Liquid leaves a spraying drone's tank through a threaded neck under its sump. 2,000 necks are needed a year.

Interfaces, measured down from the sump's flat underside:
- The tank wall is HDPE, 3 mm thick, with a 25 mm hole. The joint is permanent and must never leak.
- A strainer stands up through the neck into the tank. Its thimble is 20 mm across; its two collars, 27.2 across, span 16.5 mm. The lower one is held by the cap's gasket, level with the neck's lip at 19.
- A screw cap with a 36 mm thread of 3 mm pitch closes the neck. It needs thread from 7 to 18, and reaches up to 3.1.

The cap is opened by hand for cleaning. Pressure is 0.1 bar, and crop chemicals are always present. The moulds available cannot form a thread that needs unscrewing.

A permanent joint to an HDPE wall calls for a neck of HDPE, spin-welded on. That also suits the round shape, which I mould plain and thread on a lathe.

The weld face is a flange 42 mm across and 2.5 thick. A spigot of 24.8 mm enters the 25 mm hole by 2 mm and centres the neck while it spins. Inside, the spigot is open to 20.8, so the strainer's 20 mm thimble passes but its collar does not. The upper collar stops against the ledge this leaves, 2.5 mm below the sump, and the strainer then ends level with the lip.

The bore below the ledge is 27.6 mm, a loose fit for the collars. The outside carries 11 mm of thread and then a relief, 4 mm long, for the threading tool. The threaded wall is thinnest there, about 2.2 mm, or 210 mm² all round. Its main load is the cap's tightening: a firm 5 N m by hand twists it with 5000 / (210 x 15) = 1.6 MPa of shear, and clamps the gasket with up to 5000 / (0.2 x 36) = 700 N. What presses on the lip goes back through the thread and never reaches the relief; only the share that the strainer passes to the ledge pulls on it. Even all 700 N would make just 3.3 MPa, or √(3.3² + 3 x 1.6²) = 4.3 MPa with the twist, and HDPE yields at about 25. The 10 N that 0.1 bar puts on the cap adds little, so the wall is ample.

The model, in build123d:

```python
"""Outlet neck, drawn upside down: its lip lies on z = 0 and the sump's underside on z = -19."""

from build123d import *

NECK_THREAD = 12
NECK_WALL = 4.2
NECK_FLANGE = 2.5
VENT_NECK_H = 19
VENT_MOUTH = 25
OUTLET_NECK_D = 36


def turn(corners, axis=Axis.Z, mode=Mode.ADD):
    """Revolves a half section: corners are (radius, place along the axis)."""
    with BuildSketch(Plane.XZ) as half:
        Polygon(*[(r, s) if axis.direction.Z else (s, r) for r, s in corners], align=None)
    return revolve(half.sketch, axis, mode=mode)


NECK_RELIEF = 4
NECK_ROOT = 1.9


def neck_outside(d, height, moulded):
    """Half section of a threaded neck, from its lip on z = 0 down to its flange."""
    # The neck is moulded plain, and its thread is cut on a lathe
    r, flange = d / 2, NECK_FLANGE - height
    if moulded:
        return [(r + 0.1, 0), (r + 0.3, flange)]
    return [(r - 1, 0), (r, -1), (r, -NECK_THREAD), (r - NECK_ROOT, -NECK_THREAD), (r - NECK_ROOT, -NECK_THREAD - NECK_RELIEF), (r + 0.3, -NECK_THREAD - NECK_RELIEF), (r + 0.3, flange)]


moulded = False
d = OUTLET_NECK_D
moulded = moulded

bore, seat, spigot = d / 2 - NECK_WALL, -VENT_NECK_H, VENT_MOUTH / 2 - 0.1
with BuildPart() as neck:
    turn([(bore + 0.2, 0), *neck_outside(d, VENT_NECK_H, moulded), (d / 2 + 3, seat + NECK_FLANGE), (d / 2 + 3, seat), (spigot, seat), (spigot, seat - 2), (spigot - 2, seat - 2),
          (spigot - 2, seat + NECK_FLANGE), (bore, seat + NECK_FLANGE)])

result = neck.part
```
